You are designing the wall that forms both sides and the back of a small drive cabinet, ten a year. Floor and roof are separate plates, 408 × 261 mm, welded inside it, and a frame closes the front. It hangs in brackets with an opening 414 mm wide and 336 mm high.

Heights are from the lower edge, sideways sizes from the middle. On the back sit:

- a 120 mm fan at 195 up, screws 105 apart each way;
- two braking resistors at ±140, each with M5 screws at 95 and 295 up;
- a plate with a row of 14 cable ways, each 17 across and 303 wide in all, at 42 up, screws at ±168.

The fan moves 170 m³/h to cool two 3 kW inverters. Air comes in through filter mats, 160 × 250 mm, one inside each side wall. The cabinet must reach IP43.

One sheet can form all three walls, so there are only two bends and no welded corners at the back. I use 2 mm DC01, laser-cut flat with every opening and then bent. Round the 408 × 261 mm floor that gives 412 × 263 mm outside, with 1 mm of play on each side in the brackets. At 332 mm high it leaves 4 mm above.

The back has a 116 mm fan hole, a 312 × 26 mm window for the cable ways, and 5.5 mm holes for all M5 screws. The resistors sit outside, so most of their heat stays out.

Each side has 16 slots of 140 × 8 mm. Together they open about 356 cm², over three times the fan's hole, so the mats rather than the slots set the flow. The mats overlap the slots all round, and a test must show that they keep the cabinet at IP43.

CAD program (CadQuery, mm):

```python
"""Travel cabinet."""

import cadquery as cq

BOX_T = 2
TRAVEL_BOX = (412, 265, 332)
RESISTORS = ((-140, 195), (140, 195))
RESISTOR_SCREWS = 100
FAN = (120, 38)
FAN_Z = 195
FAN_SCREWS = 52.5
AIR_SLOT = (140, 8)
AIR_SLOTS = range(60, 281, 14)
AIR_Y = 133
ENTRY_WAYS, ENTRY_PITCH, ENTRY_SCREWS, TRAVEL_ENTRY_Z = 14, 22, 168, 42  # cable entry plates
CLEAR = {3: 3.4, 4: 4.5, 5: 5.5, 6: 6.6, 8: 9, 10: 11, 12: 13.5, 16: 17.5, 20: 22, 24: 26, 30: 33}  # ISO 273 medium
BOTH = (-1, 1)


def four(x, y):
    return [(-x, -y), (x, -y), (x, y), (-x, y)]


def shifted(spots, x=0, y=0):
    return [(u + x, v + y) for u, v in spots]


def entry_window():
    return ENTRY_WAYS * ENTRY_PITCH + 4, 26


def entry_screws():
    return [(s * ENTRY_SCREWS, 0) for s in BOTH]


def resistor_screws():
    return [(x, z + s * RESISTOR_SCREWS) for x, z in RESISTORS for s in BOTH]


def fan_screws():
    return shifted(four(FAN_SCREWS, FAN_SCREWS), y=FAN_Z)


def rounded_block(width, depth, height, r):
    """A block from the open front backwards, with its two back corners rounded."""
    return (
        cq.Workplane("XY", origin=(0, BOX_T, 0))
        .box(width, depth, height, centered=(True, False, False))
        .edges("|Z and >Y")
        .fillet(r)
    )


def cabinet_shell(width, depth, height):
    outside = rounded_block(width, depth - BOX_T, height, 2 * BOX_T)
    inside = rounded_block(width - 2 * BOX_T, depth - 2 * BOX_T, height, BOX_T)
    return outside.cut(inside)


back = cq.Workplane("XZ", origin=(0, TRAVEL_BOX[1], 0))

entry = (
    cq.Workplane("XZ", origin=(0, TRAVEL_BOX[1] + 10, TRAVEL_ENTRY_Z))
    .rect(*entry_window())
    .extrude(20)
    .edges("|Y")
    .fillet(4)
)
screws = (
    back.pushPoints(shifted(entry_screws(), y=TRAVEL_ENTRY_Z) + resistor_screws() + fan_screws())
    .circle(CLEAR[5] / 2)
    .extrude(BOX_T)
)
fan_opening = back.center(0, FAN_Z).circle((FAN[0] - 4) / 2).extrude(BOX_T)
air_slots = (
    cq.Workplane("YZ", origin=(-TRAVEL_BOX[0], 0, 0))
    .pushPoints([(AIR_Y, z) for z in AIR_SLOTS])
    .rect(*AIR_SLOT)
    .extrude(2 * TRAVEL_BOX[0])
    .edges("|X")
    .fillet(3)
)

result = cabinet_shell(*TRAVEL_BOX).cut(entry).cut(screws).cut(fan_opening).cut(air_slots)
```
